Once the closing spring of a vacuum breaker is charged, a latch must hold its cam shaft until the breaker is told to close. Design the arm on that shaft which carries the latch's roller.

Datum: shaft axis and the latch's middle plane, spring charged. The shaft is 24.99 mm thick, with an upright 8 mm cross hole for a roll pin 40 mm long. The roller, 20 mm across and 17.6 mm wide, sits 45 mm above the axis on a hardened 12 x 30 mm dowel. The latch is 10 mm thick and meets the roller from the rear.

If the motor runs on, it adds up to 85 N m to the spring's 12 N m. The roller then pushes with 97 / 0.045 = 2.2 kN.

Neighbours on the shaft begin 22 mm to the left and 21 mm to the right. The breaker's position flag, a sheet that swings on another shaft, begins 16.5 mm to the right and comes within 32 mm of the axis. The arm makes full turns and must stay within a radius of 67 mm. Yearly need: 400.

The latch has to reach the roller between two supports, so the arm is a fork: a hub 30 mm wide with two cheeks, each 6 mm thick and 18 mm apart. The roller has 0.2 mm on each side, and the 30 mm dowel ends flush.

Investment casting in 42CrMo4 gives hub and fork in one piece. Only the bores are then finished: 25 mm for the shaft, 8 mm for the roll pin and 11.98 mm for the dowel, which is pressed in.

The fork's floor lies 20.5 mm from the axis. The roll pin reaches 20 mm, so it ends just below the floor. The roller's underside is 35 mm out and stays clear of both.

At the floor the cheeks are about 38 mm wide. The 2.2 kN, 24.5 mm further out, bend them with only 19 MPa, which leaves plenty for the blow as the roller meets the latch. The tip turns at 45 + 12 = 57 mm, inside the free radius. The right cheek's outer face lies 15 mm from the middle plane and passes the position flag with 16.5 - 15 = 1.5 mm to spare, so the dowel must not stand out there.

The part in build123d (millimetres):

```python
"""Stop arm."""

from math import acos, atan2, cos, degrees, dist, radians, sin
from build123d import *

SWITCH_SHAFT_D = 25
DOWEL_GRIP = 0.02
MAIN_SHAFT_D = 30
LEVER_HUB_WIDE = 18
LEVER_THICK = 6
STOP_ROLLER_R = 45
ROLLER_PIN_D = 12


def polar(centre, radius, angle):
    return centre[0] + radius * cos(radians(angle)), centre[1] + radius * sin(radians(angle))


def heading(a, b):
    return degrees(atan2(b[1] - a[1], b[0] - a[0]))


O = (0, 0)
CUT = Mode.SUBTRACT
THROUGH = 2500


def boss(d, start, end, along="z", at=(O,), mode=Mode.ADD):
    """Cylinders along an axis; at holds the other two coordinates of each, in the order x, y, z."""
    low = min(start, end)
    planes = [{"x": Plane((low, u, v), z_dir=(1, 0, 0)), "y": Plane((u, low, v), z_dir=(0, 1, 0)), "z": Plane((u, v, low))}[along] for u, v in at]
    add([Solid.make_cylinder(d / 2, abs(end - start), plane) for plane in planes], mode=mode)


def holes(d, at=(O,), along="z", start=-THROUGH, end=THROUGH):
    boss(d, start, end, along, at, CUT)


def prism(sketch, start, end, along="z", mode=Mode.ADD):
    """Extrudes a sketch, whose two coordinates are the other two in the order x, y, z."""
    plane, way = {"x": (Plane.YZ.offset(start), (1, 0, 0)), "y": (Plane.XZ.offset(-start), (0, 1, 0)), "z": (Plane.XY.offset(start), (0, 0, 1))}[along]
    extrude(sketch.moved(plane.location), amount=end - start, dir=way, mode=mode)


def rectangles(wide, high, radius=0, at=(O,)):
    with BuildSketch() as sketch:
        with Locations(*at):
            RectangleRounded(wide, high, radius) if radius else Rectangle(wide, high)
    return sketch.sketch


def lever(*eyes):
    """Round eyes (centre, radius), each joined to the next by straight flanks."""
    with BuildSketch() as sketch:
        for (a, ra), (b, rb) in zip(eyes, eyes[1:]):
            way, flank = heading(a, b), degrees(acos((ra - rb) / dist(a, b)))
            with BuildLine():
                Line(polar(a, ra, way - flank), polar(b, rb, way - flank))
                ThreePointArc(polar(b, rb, way - flank), polar(b, rb, way), polar(b, rb, way + flank))
                Line(polar(b, rb, way + flank), polar(a, ra, way + flank))
                ThreePointArc(polar(a, ra, way + flank), polar(a, ra, way + 180), polar(a, ra, way - flank))
            make_face()
    return sketch.sketch


CROSS_PIN = {SWITCH_SHAFT_D: (8, 40), MAIN_SHAFT_D: (10, 45)}
ARMS_OVER = LEVER_HUB_WIDE + 2 * LEVER_THICK


def fork_slot(d, way):
    with BuildPart() as part:
        extrude(rectangles(LEVER_HUB_WIDE, 400, 1, [(0, 208 + d / 2)]).moved(Rot(way, 0, 0)), amount=200, both=True)
    return part.part


def arm(d, tip):
    return lever((O, d / 2 + 11), (tip, 12))


d = SWITCH_SHAFT_D
side = arm(SWITCH_SHAFT_D, (0, STOP_ROLLER_R))
way = 90
eye = ROLLER_PIN_D
eyes = [(0, STOP_ROLLER_R)]

with BuildPart() as part:
    prism(side, -ARMS_OVER / 2, ARMS_OVER / 2, "x")
    add(fork_slot(d, way), mode=CUT)
    holes(d, along="x")
    holes(CROSS_PIN[d][0])
    if eyes:
        holes(eye - DOWEL_GRIP, eyes, "x")

result = part.part
```
